The robot's right wheel arm lies in half-open bearings on the chassis. This part closes them from above and limits the arm's swing.

Datum: floor midway between the wheels; x left, y rearward, mm.
- Posts for 2.9 screws end at z = 69: (-112, -82.6), (-131, -77), (-108, 47), (-126, 47).
- Bearing halves end at z = 34, centred on y = -56: x = -100.6 to -103 for a 28.7 sleeve, and -141.2 to -143.8 for a 6 mm pivot.
- The wheel's top reaches z = 68; cables run above 71.5.
- Arm up: its case peaks at z = 55.4 over y = 0, x = -126 to -139, and pushes up with 16 N.
- Arm dropped 27 degrees: stop its fin, 2.6 thick, tip 27 from the pivot, x = -103 to -139. The fin points straight up when the arm is up, and swings rearward.
- Clear the wheel spring: its lug on the arm reaches z = 63.6 over y = -56 to -47, x = -136 to -139, and its 4 mm peg on the chassis stands at (-137.4, 44), up to z = 73.8.
- Hold a 12.8 x 5.8 lever switch, two 2 mm holes 6.5 apart, which the dropping fin presses.

60,000 a year.

Only 3.5 mm lies between wheel and cables, so the roof is a 2 mm plate from z = 69 to 71. Everything else hangs from it. It is an ABS moulding that opens straight up and down, without slides.

Walls reach down to z = 34 and hold the upper bearing halves, bored 29.05 and 6.2 for free swing.

A rib ends at z = 55.3 above the arm's case and takes the 16 N. Between the screws, some 124 mm apart, that gives at most 16 x 124 / 4 = 496 N mm. The rib is 13.7 mm deep and about 2.2 thick, so it sees under 10 MPa even without the roof's help. Past its end a rib 7 mm deep carries on, at about 16 MPa. Shallower ribs stiffen the plate from screw to screw and from bearing to bearing.

A second rib has its face at y = -43, where the fin arrives after 27 degrees. The switch presses onto two pegs of 2.05 mm at y = -36.7, behind that face; only its lever reaches ahead of it, to about y = -44.5, into the fin's path. A slot in the roof lets its lead out.

CAD program (CadQuery, mm):

```python
"""Right wheel carrier."""

import math
import cadquery as cq

WALL = 2
THICK = 2.4  # outer walls and tall ribs
DRAFT = 1
DEEP = 0.6  # draft of tall walls
ROOT, RIB_ROOT = 1, 0.6  # radii of the inside corners at walls, and at ribs and posts
OUT = 230  # reach of the helper solids in rooted(), well past the part
CLEAR = 3.2
PEG = 2
PEG_TIGHT = 0.05  # interference of the moulded pegs that alone hold a switch or a sensor
WHEEL_R = 34
WHEEL_STAGES = [(0.5, 12, 48), (0.6, 12, 50), (0.8, 12, 44)]  # module, pinion, wheel
WHEEL_DROP = 27
SPRING_EYE = (4.6, 26)
FIN_R = 27
WELL_X, WELL_Y = (100.6, 103), (-76, 40.4)
OUTER_SADDLE_X = (141.2, 143.8)
CARRIER_Z = 69
CARRIER_SCREWS = [(112, -82.6), (131, -77), (108, 47), (126, 47)]
DROP_SWITCH = (113, -36.7, 54)
SWITCH_HOLES = 3.25
SWITCH_T = 5.8

ARM = sum(m * (a + b) / 2 for m, a, b in WHEEL_STAGES)


def hanging(level):
    """A workplane at that height that faces down, its x pointing outwards on the right side."""
    return cq.Workplane(cq.Plane((0, 0, level), (-1, 0, 0), (0, 0, -1)))


def block(x0, x1, y0, y1, start, end, taper=0):
    """A block, true at start, drawn down to end; its sides lean in by taper."""
    return (
        hanging(start)
        .center((x0 + x1) / 2, (y0 + y1) / 2)
        .rect(abs(x1 - x0), abs(y1 - y0))
        .extrude(start - end, taper=taper)
    )


def turned(profile):
    """A solid of revolution about z from (radius, z) points."""
    return cq.Workplane("XZ").polyline(profile).close().revolve(360, (0, 0, 0), (0, 1, 0))


def rooted(walls, radius, within):
    """A floor with walls or ribs hanging from it, their roots rounded, trimmed to its outline."""
    body = hanging(CARRIER_Z + 2 * WALL).circle(OUT).extrude(2 * WALL)
    for wall in walls:
        body = body.union(wall)
    return (
        body.edges()
        .filter(lambda e: e.geomType() != "CIRCLE" and abs(e.Center().z - CARRIER_Z) < 0.01)
        .fillet(radius)
        .intersect(within)
    )


x, y, z = DROP_SWITCH
stop_y = -ARM + (FIN_R - 0.15) * math.sin(math.radians(WHEEL_DROP)) + 1.15 * math.cos(math.radians(WHEEL_DROP))

# outline of the roof, with its screw ears
roof = (
    hanging(CARRIER_Z + WALL)
    .polyline([
        (WELL_X[0] - 0.3, WELL_Y[0] - 0.3),
        (128, WELL_Y[0] - 0.3),
        (144.1, -63),
        (144.1, -48),
        (132.3, -36),
        (132.3, WELL_Y[1] + 0.3),
        (WELL_X[0] - 0.3, WELL_Y[1] + 0.3),
    ])
    .close()
    .extrude(OUT)
)
for sx, sy in CARRIER_SCREWS:
    ear = block(sx - 4.5, sx + 4.5, sy * 0.7, sy + math.copysign(4.5, sy), CARRIER_Z + WALL, CARRIER_Z + WALL - OUT)
    roof = roof.union(ear.edges("|Z").fillet(3))

walls = [
    block(*outline, CARRIER_Z, WHEEL_R, DEEP)
    for outline in [
        (*WELL_X, *WELL_Y),
        (WELL_X[0], 123, WELL_Y[0], WELL_Y[0] + THICK),
        (WELL_X[0], 121, WELL_Y[1] - THICK, WELL_Y[1]),
        (*OUTER_SADDLE_X, -ARM - 6.5, -ARM + 6.5),
    ]
]
carrier = rooted(walls, ROOT, roof)

# the split bearings of the wheel arm
for d, (x0, x1) in [(29.05, WELL_X), (6.2, OUTER_SADDLE_X)]:
    carrier = carrier.cut(
        cq.Workplane("YZ", origin=(-x1 - 0.2, 0, 0))
        .center(-ARM, WHEEL_R)
        .circle(d / 2)
        .extrude(x1 - x0 + 0.4)
    )

ribs = [
    ((129.6, 132, -26, 30), WHEEL_R + 21.3),  # the arm bears on this rib
    ((129.6, 132, -73, WELL_Y[1]), WHEEL_R + FIN_R + 1),  # stiffeners from screw to screw, and from saddle to saddle
    ((WELL_X[1] - 1, OUTER_SADDLE_X[0] + 1, -ARM - 1, -ARM + 1), WHEEL_R + SPRING_EYE[1] + 4.4),
    ((122, 124.4, stop_y - 0.2, stop_y + 11), 52),  # the arm stops on this rib when it drops
    ((122, 124.4, stop_y + 5, stop_y + 18), 60),
]
carrier = carrier.union(rooted([block(*rib, CARRIER_Z, foot, DRAFT) for rib, foot in ribs], RIB_ROOT, roof))

# posts and pegs of the drop switch
shoulder = z + SWITCH_T
peg_r = (PEG + PEG_TIGHT) / 2
post = turned([
    (0, CARRIER_Z),
    (2, CARRIER_Z),
    (2 - (CARRIER_Z - shoulder) * math.tan(math.radians(DRAFT)), shoulder),
    (peg_r, shoulder),
    (peg_r, z + 1),
    (0, z + 1),
])
for s in (1, -1):
    carrier = carrier.union(post.translate((-x - s * SWITCH_HOLES, y, 0)))

# way for the switch's lead
carrier = carrier.cut(
    block(WELL_X[1] + 0.3, WELL_X[1] + 3.6, -38, -28, CARRIER_Z + WALL, CARRIER_Z - ROOT).edges("|Z").fillet(1)
)

# Holes for 2.9 countersunk screws.
face = CARRIER_Z + WALL
countersink = turned([
    (0, face),
    (2.85, face),
    (2.85, face - 0.3),
    (CLEAR / 2, face - 1.55),
    (CLEAR / 2, CARRIER_Z),
    (0, CARRIER_Z),
])
for sx, sy in CARRIER_SCREWS:
    carrier = carrier.cut(countersink.translate((-sx, sy, 0)))

result = carrier
```
